- The straight middle of a robot's front upper arm.
- Fits between two welded end collars, whose faces are parallel and 840 mm apart. Each face is 124 x 156 mm.
- Pushed and pulled by up to 20 kN.
- Twisted by 450 N m either way each time the robot starts or stops turning. The wrist hangs up to 1.6 m to the side of this part's axis, so twist shows there as sway; keep it to about 2 mm.
- Indoors, painted with the arm.
- 12 pieces a year.

Push and pull are easy; twist sets the size. A closed section is far stiffer in twist than an open one, so I take square tube, 100 x 100 x 5 mm in S355, straight from stock.

Over 840 mm, 450 N m turns it by about 1.1 mrad, which is 1.8 mm at the wrist. A 60 mm tube of the same wall would turn five times as far. The shear stress is only 450,000 / (2 x 95² x 5) = 5 MPa, and 20 kN over some 1,840 mm² adds 11 MPa.

A 100 mm tube also leaves room for a weld all round on the collar's face, 12 mm wide along the long sides and 28 along the short ones.

The work is two square saw cuts. The ends are then bevelled, so that the weld goes right through the wall.

CAD program (CadQuery, mm):

```python
"""Arm tube. The front arm pushes and pulls, and is twisted to and fro as the waist starts and stops. Both ends are bevelled and welded through."""

import cadquery as cq

UPPER = 1250
TUBE, TUBE_WALL, TUBE_CORNER = 100, 5, 10  # EN 10219
TOP_FORK, FOOT_FORK = 215, 165  # from the pivot to the collar
COLLAR_T = 15
TUBE_L = UPPER - TOP_FORK - FOOT_FORK - 2 * COLLAR_T


def box_section(w, h, wall, corner):
    outer = cq.Sketch().rect(w, h).vertices().fillet(corner).reset()
    inner = cq.Sketch().rect(w - 2 * wall, h - 2 * wall).vertices().fillet(corner - wall).reset()
    return outer.face(inner, mode="s")


wall = TUBE_WALL
corner = TUBE_CORNER

tube = cq.Workplane("XY").placeSketch(box_section(TUBE, TUBE, wall, corner)).extrude(TUBE_L)

result = tube
```
